Where a carriage has passed, its plastic cover strip must be pushed back into the beam's slot. A free-running roller at each end of the carriage does this. Heights are from the beam's top, widths from the centre plane.

- Axle: 3 mm steel, centre 4.5 mm high.
- Bay: 33 mm wide, roof at 9.4.
- Strip: top level with the beam when seated; two barbed ribs under it, from 9.1 to 10.3 mm each side of centre.
- The ribs must be pushed in, but the seated strip mustn't be pinched against the slot's lips. The strip's middle bows upwards as it snaps in.
- A loose bar, 14 mm wide, lies centrally above the axle, underside at 7.55.
- Speed 250 mm/s, no grease, 0 to 80 °C.
- Each carriage has two: 2000 a year.

It runs dry on a steel axle and against plastic, at 250 / (π x 8.6) = 9 turns a second. Acetal suits that and needs no bush. At this quantity it is turned from rod.

The diameter comes from the gap. At 8.6 mm the roller ends 0.2 mm above the seated strip: near enough to drive the barbs into the slot, and never hard on the lips. Its top has 0.6 mm to the bay's roof.

Only the ribs need pressing, so the middle 15 mm is cut down to 5.5 mm. This waist lets the strip bow, and clears the bar above by 0.3 mm in height and, when both are centred, 0.5 mm at each side. Two treads of 8.5 mm remain, which cover both ribs.

The roller is 32 mm long, with 1 mm of end play in its bay, and bored 3.1 mm to turn freely. Chamfers of 0.5 mm keep its ends from marking the strip.

The part in CadQuery (millimetres):

```python
"""Press roller, drawn upright: its axis is z and one end lies on z = 0. PROFILE_H and PRESS_Z are heights above the beam's underside."""

import cadquery as cq

LEAD_IN = 0.5
PROFILE_H = 40
PRESS_Z = 44.5
PRESS_GAP = 0.2  # the press rollers push the barbs into the slot, but never pinch the seated strip on the lips
PRESS_D = 2 * (PRESS_Z - PROFILE_H - PRESS_GAP)
ROLLER_L = 32
ROLLER_BORE = 3.1
PRESS_WAIST_D, PRESS_WAIST_L = 5.5, 15  # they bear over the ribs only, so that the strip can bow as it snaps in


def bush(d, hole, length, edge):
    """A plain bush on z = 0 with its outer edges chamfered."""
    return (
        cq.Workplane("XY")
        .circle(d / 2)
        .extrude(length)
        .faces("<Z or >Z")
        .edges()
        .chamfer(edge)
        .cut(cq.Workplane("XY").circle(hole / 2).extrude(length))
    )


waist = (
    cq.Workplane("XY")
    .workplane(offset=ROLLER_L / 2)
    .circle(PRESS_D)
    .circle(PRESS_WAIST_D / 2)
    .extrude(PRESS_WAIST_L / 2, both=True)
)
roller = bush(PRESS_D, ROLLER_BORE, ROLLER_L, LEAD_IN).cut(waist)

result = roller
```
